Joins a robot's waist roll drive to the waist yaw drive above it.

- Datum: roll axis x (forward) crosses yaw axis z at the origin.
- Roll drive, from behind: gear 112 mm across with its front face at x = -91, eight M5 on a 102 mm circle. Its 82 mm output passes forward.
- Yaw drive: output face down on z = 114, pilot 36, six M6 on a 64 mm circle at 0°, ±45°, ±135° and 180° from x, 18 mm cable bore.
- Front bearing hanger: against x = 52, M6 at y = ±13 and ±37, 6 mm pins at ±25, all at z = 107. The bearing is at x = 75.
- Covers behind: M4 at (y, z) = (±45, 107) and (±50, 72).
- The thighs' round ends, radius 70 about the y axis, from y = ±84 to ±116, roll 25° either way below.
- Three cables pass from behind the roll drive to the yaw bore.
- Peak pitch torque 453 N m; roll and yaw 233. 300 a year.

One drive needs an upright wall and the other a level one, square to each other, so I mill an angle from one 7075-T6 billet. A bolted corner would put a joint in the path of the roll drive's whole load. Both walls are 14 mm, with a 20 mm radius between them.

Pitch torque arrives as a pair of forces, 453 / 0.178 = 2.5 kN, at the front bearing and the roll drive's rollers. Over the hips the top is cut back to 88 mm wide, since a rolled thigh rises past its underside there. At the rear of that waist the stress is 2,545 × 61 / 2,875 = 54 MPa.

The roll gear sits 2 mm deep in a 112 mm seat, with an 86 mm hole for its output. Yaw screws go in from below, heads sunk. A 16 mm hole at z = 66 brings the cables forward. The hanger's pins are pressed in here, so it comes off and returns to the same place. Paint finishes it.

CAD program (CadQuery, mm):

```python
"""Pelvis frame."""

import math
import cadquery as cq

BOTH = (1, -1)


def polar(radius, degrees):
    return radius * math.cos(math.radians(degrees)), radius * math.sin(math.radians(degrees))


def mirrored(*spots):
    """Each spot on both sides."""
    return [(k * u, v) for u, v in spots for k in BOTH]


PLAY = 0.04
LEAD_IN = 0.4
DOWEL_PRESS = 0.02
PILOT_HEIGHT = 1.5

# The joint drives' cartridge, size 32
GEAR_D = 112
GEAR_SEAT = 2
RING_SCREWS = (102, 5, 8)  # bolt circle, thread, count
OUTPUT_D = 82
OUTPUT_SCREWS = (64, 6)  # bolt circle, thread
OUTPUT_CLEAR, OUTPUT_HEAD = 6.6, 11
PILOT = 36
TUBE = 20
# Six of eight places: the two gaps clock the link and let its cable out.
OUTPUT_SPOTS = [polar(OUTPUT_SCREWS[0] / 2, angle) for angle in (0, 45, 135, 180, 225, 315)]

PELVIS_BACK, PELVIS_TOP, PELVIS_FRONT, PELVIS_HALF = (-93, -79), (100, 114), 52, 62
HANGER_SCREWS = mirrored((13, 107), (37, 107))
HANGER_DOWELS = mirrored((25, 107))
PELVIS_WAIST = 44
RUMP_SCREWS = mirrored((45, 107))
DRUM_SCREWS = mirrored((50, 72))
PELVIS_CABLE_Z = 66

(back, inner), (under, top), front = PELVIS_BACK, PELVIS_TOP, PELVIS_FRONT
wall, deck = inner - back, top - under

rear_plane = cq.Workplane("YZ", origin=(back, 0, 0))
front_plane = cq.Workplane("YZ", origin=(front, 0, 0))
under_plane = cq.Workplane("XY", origin=(0, 0, under))
top_plane = cq.Workplane("XY", origin=(0, 0, top))

part = (
    cq.Workplane("XZ")
    .polyline([(back, 0), (inner, 0), (inner, under), (front, under), (front, top), (back, top)])
    .close()
    .extrude(PELVIS_HALF, both=True)
    .edges(cq.selectors.NearestToPointSelector((inner, 0, under)))
    .fillet(20)
)
drum = cq.Workplane("YZ", origin=(back, 0, 0)).circle(PELVIS_HALF).extrude(wall)
part = part.union(drum)

# clears the thigh when the waist rolls
thigh = (
    cq.Workplane("XY", origin=(0, PELVIS_WAIST, under))
    .box(84, 2 * PELVIS_HALF - PELVIS_WAIST, deck, centered=(True, False, False))
    .edges("|Z")
    .fillet(12)
)
part = part.cut(thigh).cut(thigh.mirror("XZ"))

# The roll drive's seat, with its lead-in
part = part.copyWorkplane(rear_plane).circle((GEAR_D + PLAY) / 2).cutBlind(GEAR_SEAT)
part = (
    part.faces("<X")
    .edges("%CIRCLE")
    .edges(cq.selectors.RadiusNthSelector(0))
    .chamfer(LEAD_IN)
)
part = (
    part.copyWorkplane(rear_plane)
    .circle((OUTPUT_D + 4) / 2)
    .cutBlind(wall)
    .copyWorkplane(rear_plane)
    .polarArray(RING_SCREWS[0] / 2, 180 / RING_SCREWS[2], 360, RING_SCREWS[2])
    .circle(RING_SCREWS[1] / 2)
    .cutBlind(wall)
    .copyWorkplane(rear_plane)
    .pushPoints([(0, PELVIS_CABLE_Z)])
    .circle(16 / 2)
    .cutBlind(wall)
)

# The recess, cable hole and screw holes with which a link sits on a cartridge's output
part = part.copyWorkplane(top_plane).circle((PILOT + PLAY) / 2).cutBlind(-(PILOT_HEIGHT + 0.5))
part = (
    part.faces(">Z")
    .edges("%CIRCLE")
    .edges(cq.selectors.RadiusNthSelector(-1))
    .chamfer(LEAD_IN)
)
part = (
    part.copyWorkplane(under_plane)
    .circle((TUBE - 2) / 2)
    .cutBlind(deck)
    .copyWorkplane(under_plane)
    .pushPoints(OUTPUT_SPOTS)
    .circle(OUTPUT_CLEAR / 2)
    .cutBlind(deck)
    .copyWorkplane(under_plane)
    .pushPoints(OUTPUT_SPOTS)
    .circle(OUTPUT_HEAD / 2)
    .cutBlind(OUTPUT_SCREWS[1])
)

# Reamed for ISO 2338 m6 pins: tight in the piece that carries them
part = (
    part.copyWorkplane(front_plane)
    .pushPoints(HANGER_DOWELS)
    .circle((6 - DOWEL_PRESS) / 2)
    .cutBlind(-11)
)
part = part.faces(">X").edges("%CIRCLE").chamfer(LEAD_IN)

part = (
    part.copyWorkplane(front_plane)
    .pushPoints(HANGER_SCREWS)
    .circle(6 / 2)
    .cutBlind(-16)
    .copyWorkplane(rear_plane)
    .pushPoints(RUMP_SCREWS)
    .circle(4 / 2)
    .cutBlind(12)
    .copyWorkplane(rear_plane)
    .pushPoints(DRUM_SCREWS)
    .circle(4 / 2)
    .cutBlind(wall)
)

result = part
```
